- Job: keeps water out of the joint between the lower hull and the deck of a small floating crawler.
- Hull rim: 152 x 292 mm outside, about 3 mm wide, flat.
- Datum is the rim's centre. Ten screws stand at x = ±70 and y = 0, ±59, ±118 mm.
- At each screw the rim widens into a column of 11.6 mm, and a deck collar of 6.6 mm passes through the joint.
- The collars stop the deck 1.9 mm above the rim. Midway along the short ends the gap may bow open to 2.2 mm.
- Water: 0.4 m deep, briefly. Fresh or dirty.
- The deck is opened only for repairs, and the seal must stay with the hull then.
- The rims are plastic, so the closing force must be low.
- 150 a year.

A low closing force over a gap that varies by 0.3 mm rules out solid rubber. I use closed-cell EPDM sponge, 3 mm thick. In the 1.9 mm gap it is squeezed by 37%, and by 27% where the ends bow to 2.2 mm.

At about 0.2 N per mm of seam, the 888 mm perimeter pushes back with 178 N, or 18 N a screw.

The band is 3.2 mm wide and follows the rim. Round each screw it becomes a disc of 11.6 mm with a 6.8 mm hole, so it slips over the collar with 0.1 mm all round and seals the screw too. The narrowest land there is 2.4 mm.

It is cut by laser from self-adhesive sheet in one piece, which leaves no joint to leak and needs no die. The adhesive side goes on the hull.

The model, in build123d:

```python
"""Gasket."""

from functools import cache
from build123d import *

HULL_HALF = 76
HULL_END = 146
WALL = 3
GASKET_T = 3
COLUMN_D = 11.6
COLLAR_D = 6.6
DECK_SCREWS = [(x, y) for x in (-70, 70) for y in (-118, -59, 0, 59, 118)]
CUT = Mode.SUBTRACT


@cache
def make_gasket():
    with BuildPart() as gasket:
        with BuildSketch():
            Rectangle(2 * HULL_HALF, 2 * HULL_END)
            Rectangle(2 * (HULL_HALF - WALL - 0.2), 2 * (HULL_END - WALL - 0.2), mode=CUT)
            with Locations(DECK_SCREWS):
                Circle(COLUMN_D / 2)
                Circle(COLLAR_D / 2 + 0.1, mode=CUT)
        extrude(amount=GASKET_T)
    return gasket.part


result = make_gasket()
```
